- Spreads the load of one carrying handle into the thin wall of a 350 mm brew kettle.
- Datum: the pot's axis, at the handle's height. The wall's outside radius is 176 mm and it is 1 mm thick.
- The handle's two round ends, 10 mm across, are welded on. They are parallel, 56 mm either side of the centre, with their faces 174 mm out from the datum, measured along the handle's ends.
- Four rivets go through the wall, square to it: 22° either side of the centre, 12 mm above and below. Shanks are 4.2 mm, heads 8 mm.
- Worst load: 450 N upward, 224 mm out from the datum.
- Wet, up to 100 °C, washed with brewery cleaners.
- 20,000 a year, two per kettle.

The handle's overhang tries to peel the bottom of the bracket off the wall. Bearing on its top edge, a 36 mm high plate has 30 mm down to the lower rivets. Each is then pulled with about 0.5 kN, under 40 MPa in its shank.

The plate is 304, 3 mm thick, pressed to the wall's 176 mm radius so that it lies on it everywhere but under its two domes. Its length of 147 mm leaves about 7.5 mm beyond the rivets' centres. Whether 3 mm is stiff enough to spare the 1 mm wall is to be tested.

At 56 mm off centre the curved plate slants 18° to the handle's ends. Two low domes give each end an 11 mm flat, square to it and 4 mm clear of the plate's face. Their roots are blended so that the sheet doesn't tear.

Blanking, pressing and piercing suit the 20,000 a year.

The model, in CadQuery:

```python
"""Bracket. About the pot's axis, on +x."""

from math import sqrt
import cadquery as cq

POT_R = 175
WALL = 1
RIM_R = 184.5
OUTER_R = POT_R + WALL
SIDE_SPAN = 112
BRACKET_L, BRACKET_H, BRACKET_T, BRACKET_CORNER = 147, 36, 3, 3
DOME_TOP, DOME_FLAT, DOME_R, DOME_BLEND = 174, 11, 12, 1.5  # DOME_TOP from the pot's axis
RIVET_ANGLE, RIVET_PITCH, RIVET_HOLE = 22, 24, 4.2


def bracket_form(depth):
    """All that lies behind the bracket's face, taken depth under its outer side."""
    centre = DOME_TOP - sqrt(DOME_R ** 2 - (DOME_FLAT / 2) ** 2)
    above = (
        cq.Workplane("YZ", origin=(DOME_TOP - depth, 0, 0))
        .rect(2 * SIDE_SPAN, 2 * BRACKET_H)
        .extrude(2 * DOME_R)
    )
    domes = (
        cq.Workplane(cq.Plane(origin=(centre, 0, 0), xDir=(0, 0, -1), normal=(1, 0, 0)))
        .pushPoints([(0, -SIDE_SPAN / 2), (0, SIDE_SPAN / 2)])
        .sphere(DOME_R - depth)
        .cut(above)
    )
    # the cylinder's seam lies on -x, away from the bracket
    barrel = cq.Workplane(cq.Plane(origin=(0, 0, 0), xDir=(-1, 0, 0), normal=(0, 0, 1))).cylinder(
        3 * BRACKET_H, OUTER_R + BRACKET_T - depth
    )
    return domes.union(barrel).edges("%BSPLINE").fillet(DOME_BLEND + depth)


outline = (
    cq.Workplane("YZ")
    .rect(BRACKET_L, BRACKET_H)
    .extrude(RIM_R)
    .edges("|X")
    .fillet(BRACKET_CORNER)
)
bracket = bracket_form(0).cut(bracket_form(BRACKET_T)).intersect(outline)

rivets = cq.Workplane("YZ").rarray(1, RIVET_PITCH, 1, 2).circle(RIVET_HOLE / 2).extrude(RIM_R)
for angle in (-RIVET_ANGLE, RIVET_ANGLE):
    bracket = bracket.cut(rivets.rotate((0, 0, 0), (0, 0, 1), angle))

result = bracket
```
